The rear bearing of a servo motor fixes the rotor lengthwise, and a retainer must hold its outer ring in an aluminium bracket against 79 N toward the rear. The ring is 22 mm across and stands 0.2 mm proud of the bracket's face; the bracket has two M2.5 threads 13.6 mm from the axis, opposite each other, and a 10 mm hub turns through the middle at up to 4500 rpm beside an inner ring of 11.8 mm. Around it stands a plastic frame with an inside diameter of 29.6 mm, open over the two threads by 9 mm in width and 5 mm in height, screw heads of 2.1 mm included. Yearly need: 50,000.

A flat plate does this job, so I pierce and blank it from 2 mm DC01 strip and zinc plate it.

The middle is a ring 25 mm outside and 18.5 mm inside. It overlaps the bearing by 1.75 mm all round and stays well clear of the inner ring and the hub. Two ears, 7.2 mm wide, carry 2.9 mm holes for the M2.5 screws and fit the frame's openings, which are 9 mm wide at the foot, with 0.9 mm to either side there. Plate, gap and screw head reach 4.3 mm, under the 5 mm allowed.

The plate rests on the bearing and not on the bracket, so tightening really squeezes the ring. Under 79 N each screw takes 40 N. Midway between the screws the two legs, each 3.25 by 2 mm, see about 40 × 7.2 = 290 N mm, or 66 MPa; tightening comes on top of that. The corners between ring and ears are rounded to 2 mm.

The part in OpenSCAD (millimetres):

```openscad
// Bearing retainer.

$fn = 96;

CLEAR_M25 = 2.9;
LIP_HOLE = 18.5;
RETAINER_T = 2;
RETAINER_D = 25;
RETAINER_SCREWS = 13.6;
RETAINER_EAR = 3.6;
RETAINER_FILLET = 2;

eps = 0.01;

module both(x, y) {
    for (s = [1, -1])
        translate([s * x, s * y])
            children();
}

module plate() {
    // rounds the inner corners where the ears meet the disc
    offset(r = -RETAINER_FILLET)
        offset(delta = RETAINER_FILLET)
            union() {
                circle(d = RETAINER_D);
                hull()
                    both(RETAINER_SCREWS, 0)
                        circle(r = RETAINER_EAR);
            }
}

module retainer() {
    difference() {
        linear_extrude(RETAINER_T)
            plate();
        translate([0, 0, -eps]) {
            cylinder(d = LIP_HOLE, h = RETAINER_T + 2 * eps);
            both(RETAINER_SCREWS, 0)
                cylinder(d = CLEAR_M25, h = RETAINER_T + 2 * eps);
        }
    }
}

retainer();
```
